- Guides one joint of a sewing machine's thread lever on an arc.
- Datum: the axis of a fixed pivot, a shoulder screw 6 mm thick. It leaves 20 mm between its head and the boss that it is screwed into.
- The joint pin, 4.96 mm thick, lies parallel at 32 mm from the pivot. It works in the first 6 mm next to the screw's head.
- Both run in dry, PTFE-lined bushes: 6 x 8 x 6 mm on the pivot and 5 x 7 x 5 mm on the joint pin.
- Swings about 60 degrees and back, 2,500 times a minute.
- The thread lever's inertia and the piece's own load the joint with up to about 140 N.
- No oil reaches this place reliably.
- Quantity: 2,000 a year.

The load acts at one end of a 20 mm pivot, so a thin rocker would tip on the screw. The hub is therefore 19.8 mm long, which leaves 0.2 mm of end play, with a bush at each end to take the tilting.

The arm is only 5 mm thick and lies flush with the hub's end, in the joint pin's plane. It tapers from 6 to 5 mm in width. At 140 N that is about 6 MPa, so the arm can stay light, as it reverses 5,000 times a minute.

Hub and eye have 2 mm of wall round their bushes, 12 and 11 mm outside. A long hub on a thin arm would waste bar stock, so the piece is investment-cast in alloy steel, and the bush seats are reamed in one set-up. Only the hub's ends rub on other metal, the screw's steel head and the cast-iron boss, and lightly, so it needs no hardening.

CAD program (OpenSCAD, mm):

```openscad
// Take-up rocker. Hub and eye take wrapped bushes.

$fn = 96;

END_PLAY = 0.1;
CRANK_X = 127.5;
// ISO 3547 wrapped bushes, which run dry: bore, seat and length
PIVOT_BUSH = [6, 8, 6];
ROCKER_BUSH = [5, 7, 5];
ROCKER = 32;
ROCKER_BOSS_X = 147.5;
ROCKER_HUB = ROCKER_BOSS_X - CRANK_X - 2 * END_PLAY;

HUB_D = 12;
EYE_D = 11;
SHANK = [6, 5];  // width at the hub and at the eye
FILLET = 5;
eps = 0.01;

// A flat link along x; big and small are the outside diameters of its eyes.
module link(length, big, small, shank, thick) {
    linear_extrude(thick)
        offset(r = -FILLET) offset(delta = FILLET) {
            circle(d = big);
            polygon([
                [0, -shank[0] / 2],
                [length, -shank[1] / 2],
                [length, shank[1] / 2],
                [0, shank[0] / 2]
            ]);
            translate([length, 0]) circle(d = small);
        }
}

module bore(x, d, end) {
    translate([x, 0, -eps]) cylinder(d = d, h = end + 2 * eps);
}

module rocker() {
    difference() {
        union() {
            link(ROCKER, HUB_D, EYE_D, SHANK, ROCKER_BUSH[2]);
            translate([0, 0, ROCKER_BUSH[2]])
                cylinder(d = HUB_D, h = ROCKER_HUB - ROCKER_BUSH[2]);
        }
        bore(0, PIVOT_BUSH[1], ROCKER_HUB);
        bore(ROCKER, ROCKER_BUSH[1], ROCKER_BUSH[2]);
    }
}

rocker();
```
